Needed: a holder for the gear motor of a small boat winch, ten a year, that can shift to tension the belt. The motor is 42 mm round and 106 mm long, with an 8 mm shaft, a centring spigot 25 mm wide and 2.5 mm high, and four M4 threads on a 35 mm circle. A cover 46 x 56 mm follows behind it. Measured from the motor's axis and the holder's front face, with x away from the drum, it stands on a flat base 38 mm below. M4 screws clamp it down at x = -50, y = 15 and x = -42, y = 89. A tension screw pushes in +x against it at x = -94, y = 15, 28 mm below the axis. The belt pulls toward the drum with 250 N; the motor turns with 2.7 N·m, and 3.3 N·m at starting. It sits in spray and sun.

A box open at the back takes the motor from behind: 60 mm wide, 68 mm high, 104 mm long, with 4 mm walls and a 6 mm floor. The motor's rear cover stays outside.

The front wall is 4 mm. A recess 25.4 mm wide and 2.7 mm deep centres the spigot, so the screws need not. Torque loads each of the four by 3.3 / (4 x 0.0175) = 47 N at most.

The belt pulls toward the drum, so the main lug lies on that side, 30 mm high, and ends at x = -94 as a blunt nose for the tension screw. A second foot, 8 mm thick, holds the rear. Both clamp through slots 10 x 4.5 mm, which give 6 mm of travel. The lug has two further slots of the same size.

A window of 60 x 32 mm opens the side away from the drum. Lugs, recess and slots on several sides suit sintered PA12, which needs no tool.

The model, in CadQuery:

```python
"""Motor housing. About the motor's axis, with y = 0 at its front."""

import math
import cadquery as cq

DRUM_X, DRUM_Z = 317, 830
BELT_CENTRES = 292.15
MOTOR_Z, MOTOR_FRONT, MOTOR_WALL, MOTOR_BOLT_R = 766, -329, 4, 17.5
BELT_SLOPE = math.degrees(math.asin((DRUM_Z - MOTOR_Z) / BELT_CENTRES))
MOTOR_X = DRUM_X + BELT_CENTRES * math.cos(math.radians(BELT_SLOPE))
BED_Z = 728
LUG_Y, LUG_TOP, LUG_NOSE = MOTOR_FRONT + 15, 758, 508
SLIDE_SCREWS = [(552, LUG_Y, LUG_TOP), (560, -240, BED_Z + 8)]


def pad(length, width, radius, height, z=0, at=(0, 0)):
    """A level rectangle with round corners, extruded upwards."""
    return (
        cq.Workplane("XY", origin=(*at, z))
        .box(length, width, height, centered=(True, True, False))
        .edges("|Z")
        .fillet(radius)
    )


def block(x, y, z):
    """A box between two values on each axis."""
    return cq.Workplane("XY", origin=(x[0], y[0], z[0])).box(
        x[1] - x[0], y[1] - y[0], z[1] - z[0], centered=False
    )


floor, long = BED_Z - MOTOR_Z, 104
lug = [(x - MOTOR_X, y - MOTOR_FRONT, z - MOTOR_Z) for x, y, z in SLIDE_SCREWS]
reach = MOTOR_X - LUG_NOSE

housing = (
    block((-30, 30), (0, long), (floor, 30))
    .cut(block((-26, 26), (MOTOR_WALL, long), (floor + 6, 26)))
    .cut(block((25, 31), (16, 76), (-14, 18)))  # window
    .union(pad(reach - 27, 28, 12, LUG_TOP - BED_Z, floor, (-(reach + 27) / 2, lug[0][1])))
    .union(block((-45, -28), (1, 29), (floor, LUG_TOP - MOTOR_Z)))
    .union(pad(30, 22, 5, lug[1][2] - floor, floor, (-42, lug[1][1])))
)

# slots that let the belt be tensioned
slots = (
    cq.Workplane("XY", origin=(0, 0, floor))
    .pushPoints([p[:2] for p in lug] + [(lug[0][0] - 28, lug[0][1]), (lug[0][0] - 13, lug[0][1])])
    .slot2D(10, 4.5)
    .extrude(LUG_TOP - BED_Z)
)
shaft_hole = cq.Workplane("XZ").circle(12 / 2).extrude(-MOTOR_WALL)
# centres the gearbox
recess = cq.Workplane("XZ", origin=(0, MOTOR_WALL, 0)).circle(25.4 / 2).extrude(2.7)
bolt_holes = (
    cq.Workplane("XZ")
    .polarArray(MOTOR_BOLT_R, 0, 360, 4)
    .circle(4.5 / 2)
    .extrude(-MOTOR_WALL)
)

result = housing.cut(slots).cut(shaft_hole).cut(recess).cut(bolt_holes)
```
